A mower's rear door turns on this rod, which also runs through the coils of two closing springs. From the middle plane, two plastic cheeks with 8.3 mm holes have their outer faces at ±171.9 mm; the door's holes are also 8.3 mm, and the coils, 15.6 mm inside, lie between 125 and 162 mm on each side. With the door fully raised each spring pushes the rod sideways with about 125 N, and the rod goes in from the right after door and springs are in place, then has to stay put outdoors for the mower's life; 200,000 a year.

The rod only has to pass through, carry two modest side loads and not fall out. With 125 N at about 28 mm from each cheek, the bending moment is 3.5 N m. In an 8 mm rod that is about 70 MPa, low for soft steel, so the holes' size can stand.

I make it from cold-heading wire, C10C, with one end upset to a head 12 mm across and 2 mm thick. That needs no machining, and the head can't pass the 8.3 mm hole. Zinc plating protects it.

The head's face sits at 172.1 mm, just clear of the right cheek. The plain end runs 6 mm past the same distance on the left, which gives a push nut room to bite. That makes 350 mm under the head. A 0.3 mm chamfer helps the tip find each hole in turn and starts the push nut.

The part in OpenSCAD (millimetres):

```openscad
// Hinge rod.

$fn = 96;

cheek_y = 170.5;
hinge_d = 8;

hinge_half = cheek_y + 1.6;
hinge_end = 6;
hinge_head = [12, 2];
hinge_point = 0.3;
half = hinge_half;

r = hinge_d / 2;
across = hinge_head[0];
high = hinge_head[1];
tip = -half - hinge_end;

rotate_extrude()
    polygon([
        [0, tip],
        [r - hinge_point, tip],
        [r, tip + hinge_point],
        [r, half],
        [across / 2, half],
        [across / 2, half + high],
        [0, half + high]
    ]);
```
